- Job: stiffens the front wall of a pallet carrier where the lift cylinder stands on it, and takes the cylinder's push out to the two legs.
- Datum: rear face of the 10 mm wall, truck's centre plane, floor.
- Cylinder foot: two lugs on the wall's front face, 21.5 mm either side of centre; their pin is at height 135, 68.5 mm in front of the datum face.
- Legs: tops at height 79, each 110 wide, centred 180 either side. They run on behind the wall.
- Load: 23.3 kN downward at the pin, at the relief valve's setting.
- Room: an oil line's hole starts at height 158 on the centre plane; vertical bars start 269 either side; a battery tray starts 36 mm behind the wall.
- Dry indoor use; 40 a year.

The push arrives near the middle and has to reach two legs 360 mm apart, so I want a deep beam standing on both leg tops, flat against the wall. Height is what counts in bending. From the legs at 79 I go up to 155, just under the oil line's hole, which gives 76 mm.

With half the load at each lug, the moment is 11,650 x (180 - 21.5) = 1.85 kN m. A section 20 x 76 has a modulus of 19,250 mm³, so the bending stress is 96 MPa even if the wall takes no share of it. The pin also stands 78.5 mm in front of the beam's middle, so the push twists each half of the beam with 11,650 x 78.5 = 0.91 kN m. On 20 x 76 that is a shear of 108 MPa, and together with the bending 210 MPa at most, again without the wall's help. S355 yields at 345 MPa in this thickness, so it holds with a factor of 1.6.

The length of 530 mm covers both legs fully and stops 4 mm short of the bars at each side. It is a plain rectangle, laser cut from 20 mm plate and welded to wall and legs, with its cut edges broken by 0.3 mm before the powder coat.

The part in build123d (millimetres):

```python
"""Cross beam. z = 0 is its underside on the leg tops, 79 above the floor; y = 0 lies on the wall's rear face, and x = 0 is the truck's centre plane."""

from build123d import *

EDGE_BREAK = 0.3  # chamfer that belt and brush leave on the cut edges that a hand meets, before the powder coat
BEAM_W, BEAM_T, BEAM_TOP = 530, 20, 155  # backs the cylinder's foot
LEG_TOP = 79  # height of the leg tops above the floor; the beam stands on them


def cut_edges(piece, thickness):
    """Where the laser's cuts meet the two faces of a sheet or plate. Round holes that a screw or a fitting covers are left out."""
    lengths = lambda face: [e.length for e in face.edges()]
    is_cut = lambda face: 2 * face.area < thickness * sum(lengths(face)) and any(abs(length - thickness) < 0.001 for length in lengths(face))
    edges = [e for face in piece.faces() if not is_cut(face) for e in face.edges()]
    return [e for e in edges if edges.count(e) == 1 and not (e.is_closed and e.radius < 20)]


def raw_cross_beam():
    with BuildPart() as beam:
        Box(BEAM_W, BEAM_T, BEAM_TOP - LEG_TOP, align=(Align.CENTER, Align.MIN, Align.MIN))
    return beam.part


raw = raw_cross_beam()
thickness = BEAM_T

with BuildPart() as piece:
    add(raw)
    chamfer(cut_edges(piece.part, thickness), EDGE_BREAK)

result = piece.part
```
